In a three-stage planetary drive, this piece collects the torque of one stage's planets and passes it to the next stage's sun. It floats, centred only by the gears, in hot water without oil. The worse of its two places carries up to 2 N m, with the drive standing, and turns at 114 rpm as a rule; the faster turns at 684.

Datum is the face towards the driving stage:
- three planets, 5 mm wide, turn on 4 × 8 mm dowels, 12.6 mm from the axis, and end 0.1 mm before the datum;
- the next sun has a knurled shank, 6.04 mm over the knurl and 4.9 mm long, pressed in from the far side;
- the next planets start at 5.6 mm and come to within 3.9 mm of the axis. They run on a 1 mm washer with a 14.5 mm hole, whose 3.5 mm skirt, 32.92 mm inside, is pressed over this piece.

Dowels must all end at the same height. Two go in each drive: 600 a year.

A plain disc turned from 316 is enough: 2 N m on three pins at 12.6 mm radius is 53 N each.

The rim is 33 mm, 0.08 over the washer's skirt. At 4.5 mm thick, the disc puts the 1 mm washer's face at 5.5 mm, just before the next planets.

The dowel holes are reamed 3.97 mm for a press fit. They are blind and flat, 3.7 mm deep, so that each dowel stops on its floor and stands out 4.3 mm, and 0.8 mm of metal closes the far end.

A boss of 14 mm round the bore rises 0.7 mm through the washer's hole. It lengthens the grip on the sun's shank and lifts the sun nearly level with its planets. Its top, at 5.2 mm, stays under the washer's face, so the planets never touch it.

The model, in OpenSCAD:

```openscad
// Intermediate carrier.

$fn = 96;

EDGE = 0.5;  // chamfer on edges and lead-ins
FINE_EDGE = 0.3;
DOWEL_TIGHT = 0.03;  // a dowel's hole is reamed this much under it, and is blind, so that the dowel stops on its floor
MODULE = 0.7;
SUN_TEETH = 12;
PLANET_TEETH = 24;
FAST_PLANETS = 3;
ORBIT_R = MODULE * (SUN_TEETH + PLANET_TEETH) / 2;
PIN_D = 4;
SHORT_PIN_SEAT = 3.7;
// the intermediate carriers
DISC_D = 33;
DISC_T = 4.5;
DISC_BOSS_D = 14;
DISC_BOSS_H = 0.7;
SUN_SHANK_D = 6;

PIN_HOLE = PIN_D - DOWEL_TIGHT;
DISC_H = DISC_T + DISC_BOSS_H;
eps = 0.01;

// A flat-floored hole with a lead-in, from z = 0 upward.
module pin_seat(d, depth) {
    rotate_extrude()
        polygon([
            [0, -eps],
            [d / 2 + FINE_EDGE, -eps],
            [d / 2 + FINE_EDGE, 0],
            [d / 2, FINE_EDGE],
            [d / 2, depth],
            [0, depth]
        ]);
}

module disc_blank() {
    rotate_extrude()
        polygon([
            [SUN_SHANK_D / 2, 0],
            [DISC_D / 2 - FINE_EDGE, 0],
            [DISC_D / 2, FINE_EDGE],
            [DISC_D / 2, DISC_T - EDGE],
            [DISC_D / 2 - EDGE, DISC_T],
            [DISC_BOSS_D / 2, DISC_T],
            [DISC_BOSS_D / 2, DISC_H],
            [SUN_SHANK_D / 2 + EDGE, DISC_H],
            [SUN_SHANK_D / 2, DISC_H - EDGE]
        ]);
}

module disc() {
    difference() {
        disc_blank();
        for (k = [0 : FAST_PLANETS - 1])
            rotate([0, 0, 360 * k / FAST_PLANETS])
                translate([ORBIT_R, 0, 0])
                    pin_seat(PIN_HOLE, SHORT_PIN_SEAT);
    }
}

disc();
```
